The main shaft of our circuit breaker, 25 mm in diameter, runs through a welded sheet-steel case 588 mm wide. At each side wall it turns in a 6005 ball bearing, 25 x 47 x 12 mm. Please design what holds that bearing.

The side wall is 3 mm thick, with a 48 mm hole on the shaft's axis, and the bearing goes in through it from outside. Inward from the wall's inner face there are 56 mm to the first crank hub. On one side a spring swings past; over the first 22 mm it stays 30 mm from the shaft's axis. On that side a plastic plug also closes the hole; its bead, 48.8 mm across, snaps behind the wall, and its tip reaches 1.8 mm in.

The worst load is the dashpot's blow on opening, 3.6 kN on average. It acts midway between this bearing and the next, so 1.8 kN comes here. Welding moves the walls, but afterwards we can bore once along the shaft's line. Quantity: 3,000 a year.

A 3 mm wall is too thin to seat a 12 mm wide bearing, so a ring is welded behind it. It is turned from S235 tube, which welds to the case, with stock left in the seat. Once the case is welded, both seats are bored to 47 mm in one setting, so distortion doesn't put the shaft's bearings out of line.

The bearing enters from outside and stops against a 3 mm lip. The lip's 42 mm bore supports the outer ring only. A circlip in a 49.5 mm groove holds the other side, with 3.15 mm of metal beyond it; that makes the ring 20 mm long.

The mouth is chamfered by 1.5 mm, to 50 mm. This leads the bearing in and gives the plug's bead its room. The outside diameter of 58 mm leaves 5.5 mm of wall round the seat and just clears the spring's swing. The load is light: 1,800 N / (47 x 12) = 3.2 MPa on the seat.

CAD program (OpenSCAD, mm):

```openscad
// Bearing housing. z = 0 is its inner end, at the lip; its mouth, at z = 20, lies against the wall's inner face.

$fn = 180;

HOUSING_CIRCLIP = [42, 49.5, 1.75];
CIRCLIP_PLAY = 0.1;
HOUSING_L = 20;
HOUSING_LIP = 3;
HOUSING_BORE = 42;
BEARING_D = 47;
BEARING_W = 12;

outside = 29;

// Half section of a ring groove, between two diameters.
module groove(inner, outer, z, width) {
    translate([inner / 2, z])
        square([(outer - inner) / 2, width]);
}

// Seat of a ball bearing with a DIN 472 groove.
module bearing_housing(outside, length = HOUSING_L, d = BEARING_D, width = BEARING_W, clip = HOUSING_CIRCLIP) {
    bore = (d - BEARING_D + HOUSING_BORE) / 2;
    seat = d / 2;
    lead = 1.5;
    ring = clip[1];
    ring_t = clip[2];

    rotate_extrude()
        difference() {
            polygon([
                [bore, 0],
                [outside, 0],
                [outside, length],
                [seat + lead, length],
                [seat, length - lead],
                [seat, HOUSING_LIP],
                [bore, HOUSING_LIP]
            ]);
            groove(d - 1, ring, HOUSING_LIP + width, ring_t + CIRCLIP_PLAY);
        }
}

bearing_housing(outside);
```
